The user's hand holds this piece while cranking a malt mill at about 60 rpm, and it spins on a fixed axle. It carries two bought bushes, 10 mm outside with 9 mm of barrel and a flange 15 mm across and 1 thick. Their flanges seat on faces 68 mm apart, facing outward; the datum is the seat nearer the crank arm. Beyond the far seat the axle runs on for 4 mm with a circlip about 14 mm across, and a hex key has to reach the axle's end from outside. The clip and the axle's end must not touch the palm. An adult's palm is about 85 mm wide, and pushes with up to 150 N when the rollers jam. Flour and sweat get on it, so it should wipe clean. The mill has one; 3,000 are made a year.

For a palm 85 mm wide the grip is 86 mm long. It is 27 mm thick over the outer 40 mm, where the hand closes, and narrows in a smooth arc to 17 mm at the arm, which still leaves 1 mm round the bush's flange. A 5 mm radius rounds the outer end.

A 10 mm bore runs through to the far seat and takes both bushes, so they line up. From there a 16 mm counterbore, 18 mm deep, is open to the end. The circlip and the axle's tip sit well down in it, away from the palm, and the key goes straight in.

I turn it from 6061-T6 rod. The bore and counterbore are cut from the same end in one holding, which keeps the bushes in line. Aluminium is light to swing round, and polished it wipes clean without a coating that could wear through.

The model, in OpenSCAD:

```openscad
// Grip.

$fn = 96;

GRIP_L = 86;
GRIP_D = 27;
GRIP_NECK = 17;
GRIP_SWELL = 46;
GRIP_END_R = 5;
AXLE_D = 8;
GRIP_BUSH = [AXLE_D, 10, 10, 15, 1]; // one from each end of the grip's bore
GRIP_SEAT = 68;
GRIP_COUNTERBORE = 16;

neck = GRIP_NECK / 2;
full = GRIP_D / 2;

// The long arc leaves the full diameter tangentially and ends at the neck.
swell_r = (pow(full - neck, 2) + pow(GRIP_SWELL, 2)) / (2 * (full - neck));
swell_angle = asin(GRIP_SWELL / swell_r);
arc_steps = 24;

function arc(center, r, from, to, steps) = [
    for (i = [0 : steps])
        let (a = from + (to - from) * i / steps)
            center + r * [cos(a), sin(a)]
];

module grip() {
    end_arc = arc([full - GRIP_END_R, GRIP_L - GRIP_END_R], GRIP_END_R, 90, 0, arc_steps);
    swell_arc = arc([full - swell_r, GRIP_SWELL], swell_r, 0, -swell_angle, arc_steps);

    rotate_extrude()
        polygon(concat(
            [[GRIP_COUNTERBORE / 2, GRIP_L]],
            end_arc,
            [for (i = [0 : arc_steps - 1]) swell_arc[i]],
            [
                [neck, 0],
                [GRIP_BUSH[1] / 2, 0],
                [GRIP_BUSH[1] / 2, GRIP_SEAT],
                [GRIP_COUNTERBORE / 2, GRIP_SEAT]
            ]
        ));
}

grip();
```
